- Two legs hang from the frame rails of a trailed harrow and carry the hinge on which its tongue pitches.
- Datum: the underside of the rail, at its front end. The rail is 140 mm wide.
- Hinge: a steel boss, 60 mm outside and 152 mm long, lies across the machine. Its axis is 285 mm below the datum and 60 mm behind the rail's end.
- Room: hinge ears run 79 mm either side of the rail's centreline. A cross bar swings in front, as near as 65 mm to the hinge axis.
- A gusset behind the leg may reach 140 mm down.
- Worst pull: 18 kN forwards on one leg, with the hitch set fully to one side.
- Mud, stones and weather; 400 a year.

An 18 kN pull 285 mm below the rail bends the leg's root by 5.1 kN·m. A 120 × 140 × 6 mm tube in S355 has about 108 cm³ in that direction, so the stress is 48 MPa even without the gusset.

The 140 mm side lies across the machine. It matches the rail's width and leaves 9 mm to the ears on each side. The 120 mm side runs fore and aft, centred on the hinge, and leaves at least 5 mm to the swinging bar.

The boss passes through both side walls in 60.4 mm holes and is welded to each, so neither wall carries the pull alone. The tube is sawn square at 335 mm. That leaves about 20 mm of wall below the hole, which keeps the weld off the cut end.

The part in FreeCAD (millimetres):

```python
"""Leg, lying along x: x = 0 meets the rail's underside and x runs down. The origin is on the tube's centreline, 60 mm behind the rail's front end; y runs aft and z across the machine."""

import FreeCAD as App
import Part
from FreeCAD import Vector

WALL, TUBE_R = 6, 10
WELD_PLAY = 0.4
FRAME_TOP = 910
RAIL_W = 140
RAIL_H = 120
RAIL_UNDER = FRAME_TOP - RAIL_H
LEG_L = 335
DRAW_Z = 505
BOSS_D = 60
LEG_HOLES = [(RAIL_UNDER - DRAW_Z, BOSS_D + WELD_PLAY)]
w = RAIL_H
h = RAIL_W
length = LEG_L
holes = LEG_HOLES


def rounded_bar(width, height, radius):
    bar = Part.makeBox(length, width, height, Vector(0, -width / 2, -height / 2))
    along_x = [e for e in bar.Edges if abs(e.tangentAt(e.FirstParameter).x) > 0.99]
    return bar.makeFillet(radius, along_x)


tube = rounded_bar(w, h, TUBE_R)
bore = rounded_bar(w - 2 * WALL, h - 2 * WALL, TUBE_R - WALL)
tube = tube.cut(bore)
for x, d in holes:
    tube = tube.cut(Part.makeCylinder(d / 2, 2 * h, Vector(x, 0, -h)))

result = tube
Part.show(result)
```
